A pallet-lifting frame swings on a pivot between two cheeks whose inner faces are 122 mm apart, and this part is its upright, of which 60 are needed a year. Through the pivot goes a welded sleeve of 26 mm; above it two 12 mm levers are welded on, one on each side, and carry a cylinder's pin 180 mm from the pivot, while a 40 mm wide cross bar with the hooks is welded on 197 mm below. The cylinder turns the frame against a stop with up to 136 N m, and the pallet adds 222 N at the hooks. The frame meets the stop with a 15 mm thick dog, welded on one flank just above the sleeve.

The arm must be stiff in bending and light enough to swing, and it needs flat sides for the welds. A rectangular tube of S235, 80 × 40 × 2 mm, gives all three. It is sawn to 347 mm: 197 down to the cross bar and 150 up for the levers.

The 80 mm side lies along the pivot. With a 12 mm lever on each flank the frame is 104 mm wide, which leaves 9 mm to each cheek; the stop's dog leaves 6 mm on its side. The 40 mm side matches the cross bar.

At the full 136 N m the tube bends about its weaker axis, with a modulus of about 6400 mm³. At the pivot the sleeve's hole cuts both 40 mm walls and leaves about 5700 mm³. Even there the stress is at most 136,000 / 5700 = 24 MPa, so a 2 mm wall is enough.

One 26.4 mm hole is drilled through both walls in line. The sleeve slips in with 0.4 mm of play and is welded. The tube's centre lies 3 mm inboard of the pivot.

CAD program (build123d, mm):

```python
"""Hook arm."""

from functools import cache
from build123d import *

SEAT_PLAY = 0.4
HOOK_TUBE, HOOK_WALL, HOOK_TUBE_X, HOOK_UP, HOOK_DOWN = (40, 80), 2, -3, 150, 197
PIVOT_SLEEVE = 26


@cache
def make_hook_arm():
    with BuildPart() as arm:
        with BuildSketch(Plane.XZ.offset(HOOK_DOWN)):
            with Locations((HOOK_TUBE_X, 0)):
                RectangleRounded(*HOOK_TUBE, 2 * HOOK_WALL)
                RectangleRounded(*(size - 2 * HOOK_WALL for size in HOOK_TUBE), HOOK_WALL, mode=Mode.SUBTRACT)
        extrude(amount=-HOOK_DOWN - HOOK_UP)
        Hole((PIVOT_SLEEVE + SEAT_PLAY) / 2)
    return arm.part


result = make_hook_arm()
```
